In a small walking robot, this part joins a leg's hip to the servo that swings the leg fore and aft about an upright axis. Six a year.

Datum: the swing axis, at the servo's mid-height.
- The servo has a driven horn on top and an idler horn below, 22 mm across, with outer faces 41 mm apart. Each has four M3 threads on a 14 mm circle and a centre screw that must stay reachable.
- The servo's case is 33 mm high and 34 mm wide, and ends 11 mm ahead of the axis. The leg swings 35° each way.
- The hip offers a flat upright face 25 mm ahead of the axis. It has M3 threads 8 mm either side of the middle, 2 mm below the datum, and one on the middle, 12.5 mm above.
- The top horn alone gives torque, 4.1 N m at stall. The robot's weight on the leg adds 125 N of push and pull at the horns.

It has to hold both horns, or the servo's output would take the leg's tilt on one side. That makes it a U, and a folded one is cheap: 2.5 mm 5052-H32, laser-cut and bent at 2.5 mm inside radius, 41.1 mm between the arms.

The thickness comes from stall. Torque enters through the top arm only and twists the upright base, a 24 × 2.5 mm section: 4,100 / (0.312 × 24 × 2.5²) = 88 MPa shear, about 152 MPa equivalent, against a yield of 193. In 2 mm sheet it would be about 234 MPa and yield. The upper screw hole raises the stress locally, so stall is to be tried on the first piece.

Each arm ends in a 12 mm radius round the horn, with four 3.4 mm holes and a 6 mm hole for reaching the centre screw. A small window lies between horn and base. The upper hole in the base is near a bend, so it is drilled after folding.

CAD program (build123d, mm):

```python
"""Swing yoke."""

from math import cos, radians, sin
from build123d import *

CLEAR = {2: 2.4, 3: 3.4}  # clearance holes, ISO 273 medium
YOKE_T = 2.5
BODY_Z = 164
SWING_X = 35
MAST_X = 75
SERVO_H = 33
LIFT_H = 40
HORN_D = 22
HORN_PROUD = 4
HORN_CIRCLE = 14
YOKE_W, YOKE_WINDOW_W, HORN_ACCESS = 24, 11, 6
YOKE_PLAY = 0.1  # over the horns
SWING_SPAN, LIFT_SPAN = [high + 2 * HORN_PROUD + YOKE_PLAY + 2 * YOKE_T for high in (SERVO_H, LIFT_H)]  # over the yokes' arms
TUBE_L = 30
CROSS_Z = 162
CROSS_BOLT_Y = 8
MAST_BOLT_Z = 176.5
SIDES = (1, -1)
HORN_HOLES = [(HORN_CIRCLE / 2 * cos(radians(a)), HORN_CIRCLE / 2 * sin(radians(a))) for a in (45, 135, 225, 315)]
SWING_REACH = MAST_X - TUBE_L / 2 - SWING_X


def channel(span, depth, t):
    """Section of a folded channel: the web's outer face on x = 0, span over the flanges, which reach to -depth."""
    with BuildSketch() as section:
        Rectangle(depth, span, align=(Align.MAX, Align.CENTER))
        fillet(section.vertices().group_by(Axis.X)[-1], 2 * t)
        with BuildSketch(mode=Mode.SUBTRACT) as room:
            with Locations((-t, 0)):
                Rectangle(depth, span - 2 * t, align=(Align.MAX, Align.CENTER))
            fillet(room.vertices().group_by(Axis.X)[-1], t)
    return section.sketch


def yoke_window(reach):
    start, end = HORN_D / 2, reach - 4 * YOKE_T
    with BuildSketch() as window:
        with Locations(((start + end) / 2, 0)):
            RectangleRounded(end - start, YOKE_WINDOW_W, 1.5)
    return window.sketch


def yoke_arm(reach):
    """One arm of a yoke about the horn's axis, as far as the back of the base."""
    window = yoke_window(reach)
    with BuildSketch() as arm:
        Circle(YOKE_W / 2)
        Rectangle(reach, YOKE_W, align=(Align.MIN, Align.CENTER))
        Circle(HORN_ACCESS / 2, mode=Mode.SUBTRACT)
        with Locations(*HORN_HOLES):
            Circle(CLEAR[3] / 2, mode=Mode.SUBTRACT)
        add(window, mode=Mode.SUBTRACT)
    return arm.sketch


def yoke_holes(axis_z):
    """The holes of a yoke's base: across the leg, and up from the base's middle."""
    with BuildSketch() as holes:
        with Locations((0, MAST_BOLT_Z - axis_z), *[(s * CROSS_BOLT_Y, CROSS_Z - axis_z) for s in SIDES]):
            Circle(CLEAR[3] / 2)
    return holes.sketch


section, arm, holes = channel(SWING_SPAN, SWING_REACH + YOKE_W, YOKE_T), yoke_arm(SWING_REACH), yoke_holes(BODY_Z)
with BuildPart() as yoke:
    extrude(Plane.XZ * Pos(SWING_REACH, 0) * section, amount=YOKE_W, both=True)
    extrude(arm, amount=SWING_SPAN, both=True, mode=Mode.INTERSECT)
    extrude(Plane.YZ.offset(SWING_REACH) * holes, amount=-YOKE_T, mode=Mode.SUBTRACT)

result = yoke.part
```
